The control box of a wall-cutting machine also houses a hand winch, whose rope comes in wet. This part keeps that water from the mains wiring.

Inside the box, from the front left corner of the floor's free space:
- The space is 153.5 mm deep and 214 mm high. Front and floor are fixed sheet steel; back and lid come off for service.
- Sideways there is 6 mm between the winch's gear wheel and the electrical panel. Near the floor the winch's frame stands 11 mm back from the gear's face.
- A stick-on foam edge seal, 10 mm high, closes the removable sides.
- One 5 mm cable crosses in an 8 mm grommet, 114 mm from the front and 156 mm up.

It carries no load beyond the seal's pressure. The box is painted after assembly. 200 a year.

With only 6 mm between gear wheel and panel, a single thin wall is the answer. I use 0.76 mm DC01, laser-cut and folded, which spot-welds to the sheets of the box and is painted with them.

Two flanges of 10 mm, along the front and the floor, carry the spot welds. They point to the winch's side, where its frame leaves room, and keep the panel's side free. Where they would meet in the corner, both are cut back 3 mm so that the folds don't collide. That leaves a hole of 3 x 3 mm through the wall, right at the floor, and one of 3 x 1.5 mm between the far end of each flange and the seal. Unsealed, water on the floor would run through to the mains side there, and between the spot welds. So after welding and before painting, a bead of paintable seam sealer runs along the full length of both flanges and fills all three holes. The winch's frame stands 4 mm from the edge of the floor's flange, so the bead stands out 3 mm at most there.

The free edges at back and top stop 1.5 mm short of the removable sheets. The foam seal bridges that gap and allows for folding errors. The flanges end 10 mm before those edges, so the seal can be pushed on over its full height. The 8 mm hole for the grommet sits high up, far from any water on the floor.

The part in OpenSCAD (millimetres):

```openscad
/* Box partition. It shuts the electrics off from the winch and its wet rope. The origin is on the floor, at the front wall, in the partition's face toward the electrical panel, 3 mm short of that panel; the flanges point to the winch. */

$fn = 96;

BOX_T = 0.76;
SHELF_TOP = 938;
BOX_FRONT = 205;
BOX_D = 155;
BOX_H = 214;
PARTITION_FLANGE = 10;
PARTITION_GAP = 1.5;
EDGE_SEAL = [4, 10, 0.6];
GROMMET_AT = [320, 1095];
GROMMET_HOLE = 8;

deep = BOX_D - 2 * BOX_T - PARTITION_GAP;
high = BOX_H - PARTITION_GAP;
relief = 2 * BOX_T + 1.5;  // seam sealer fills the holes that the relief leaves in the wall
eps = 0.01;

// Quarter bend of radius r, from the flange to the wall.
function bend(r, thick) = [
    for (k = [0 : $fn / 4])
        let (a = -90 + 360 * k / $fn)
        [-2 * thick + r * cos(a), 2 * thick + r * sin(a)]
];

// Section of folded sheet: a flange along -x and a wall along +y. The inside radius is one thickness.
module folded(flange, wall, thick) {
    inside = bend(thick, thick);
    polygon(concat(
        [[-flange, 0]],
        bend(2 * thick, thick),
        [[0, wall], [-thick, wall]],
        [for (k = [len(inside) - 1 : -1 : 0]) inside[k]],
        [[-flange, thick]]
    ));
}

module partition() {
    difference() {
        union() {
            // Wall with the flange at the front
            translate([0, 0, relief])
                linear_extrude(high - EDGE_SEAL[1] - relief)
                    folded(PARTITION_FLANGE, deep, BOX_T);

            // Wall with the flange on the floor
            translate([0, relief, 0])
                mirror([0, 1, 0])
                    rotate([90, 0, 0])
                        linear_extrude(deep - EDGE_SEAL[1] - relief)
                            folded(PARTITION_FLANGE, high, BOX_T);

            // Wall out to its far corner
            translate([-BOX_T, relief, relief])
                cube([BOX_T, deep - relief, high - relief]);
        }

        // Grommet hole
        translate([-BOX_T - eps, GROMMET_AT[0] - BOX_FRONT - BOX_T, GROMMET_AT[1] - SHELF_TOP - BOX_T])
            rotate([0, 90, 0])
                cylinder(h = BOX_T + 2 * eps, d = GROMMET_HOLE);
    }
}

partition();
```
